A prosthetic hand's wrist is held together by one nut, and that is your part. It compresses a wave spring against a friction washer, which sets how stiffly the wrist turns.

Take the washer's lower face as z = 0, with the elbow at minus z. The washer spans 36.3 to 43 mm in diameter. The spring spans 36.4 to 40.2 mm and gives 220 N at 1.3 mm height. The hub's male thread is M35 × 0.75, from z = -2.1 to -5.5. Around you is a 45 mm bore, narrowing to 43 mm below z = -3.5. Four screw tips reach in to a radius of 21.4 mm between z = -5 and -7, and you turn past them.

A carried bag pulls with 300 N, and a push on a fingertip adds 8.5 N·m. Neither may flatten the spring. Clinics adjust it with a pin spanner. 200 a year.

The pull exceeds the spring's 220 N, so the nut needs a hard stop of its own. A rim outside the spring, 40.6 to 42.6 mm in diameter, ends 0.05 mm short of the washer. The spring sets the friction, and the rim takes whatever exceeds it. On a 0.75 mm pitch, that gap is 24° back from tight, which a fitter can set by hand.

It is turned from 6061-T6, with rim, spring seat and thread cut in one chucking so that they run square. The threaded body is 4 mm high, of which about 3 mm engages the hub.

At 42.6 mm across it would pass the screw tips by only 0.1 mm. The lowest 1.2 mm is therefore stepped down to 41 mm, which leaves 0.9 mm. Two blind 1.5 mm holes in the lower face take the spanner.

The part in build123d (millimetres):

```python
"""Retaining ring. Ring nut round the wave spring, run up tight, backed off by RIM_GAP and threadlocked; its rim takes all load beyond the spring's.
Here z = 0 lies 24 mm below the washer's lower face, toward the elbow."""

from collections import namedtuple
from build123d import *

Drilling = namedtuple("Drilling", "kind d at along depth sink blind", defaults=(0, False))
LEAD_D, LEAD = 0.19 * IN, IN / 24  # No. 10-24 UNC, a thread that this ring doesn't use
PITCH = {1.6: 0.35, 2: 0.4, 3: 0.5, LEAD_D: LEAD}
UP = (0, 0, 1)
COLLAR_FLANGE_Z = 25
HUB_THREAD = 35
WASHER_T = 1
WAVE_H = 1.3
RETAINER_D = 42.6
RETAINER_T = 4
RIM_BORE = 40.6
RIM_GAP = 0.05
RETAINER_STEP_D, RETAINER_STEP = 41, 1.2  # room for the tips of the collar screws
WASHER_Z = COLLAR_FLANGE_Z - WASHER_T
RETAINER_Z = (WASHER_Z - WAVE_H - RETAINER_T, WASHER_Z - WAVE_H)


def drilled_depth(hole):
    """How far the drill's full diameter goes into a blind hole."""
    return hole.depth + (2 * PITCH[hole.d] if hole.kind == "tap" else 0)


def drill(holes):
    """Cuts the holes into the piece that is being built."""
    cutters = []
    for hole in holes:
        mouth = Plane(hole.at, z_dir=hole.along)
        cutters.append(Solid.make_cylinder(hole.d / 2, hole.depth, mouth))
        if hole.blind:
            r, depth = (hole.d - (PITCH[hole.d] if hole.kind == "tap" else 0)) / 2, drilled_depth(hole)
            cutters.append(Solid.make_cone(r, 0, 0.6 * r, mouth.offset(depth)))
            if hole.kind == "tap":
                cutters.append(Solid.make_cylinder(r, depth, mouth))
        if hole.sink:
            cutters.append(Solid.make_cone(hole.sink / 2, hole.d / 4, hole.sink / 2 - hole.d / 4, mouth))
    add(cutters, mode=Mode.SUBTRACT)


def turned(profile):
    """A half section (radius, z), revolved about z."""
    with BuildPart() as piece:
        with BuildSketch(Plane.XZ):
            Polygon(*profile, align=None)
        revolve(axis=Axis.Z)
    return piece.part


def sleeve(bore, d, z0, z1):
    return turned([(bore / 2, z0), (d / 2, z0), (d / 2, z1), (bore / 2, z1)])


RETAINER_HOLES = [Drilling("drill", 1.5, (side * (HUB_THREAD + RETAINER_STEP_D) / 4, 0, RETAINER_Z[0]), UP, 2, blind=True) for side in (-1, 1)]

with BuildPart() as ring:
    add(sleeve(HUB_THREAD, RETAINER_D, *RETAINER_Z))
    add(sleeve(RIM_BORE, RETAINER_D, RETAINER_Z[1], WASHER_Z - RIM_GAP))
    add(sleeve(RETAINER_STEP_D, RETAINER_D, RETAINER_Z[0], RETAINER_Z[0] + RETAINER_STEP), mode=Mode.SUBTRACT)
    drill(RETAINER_HOLES)

result = ring.part
```
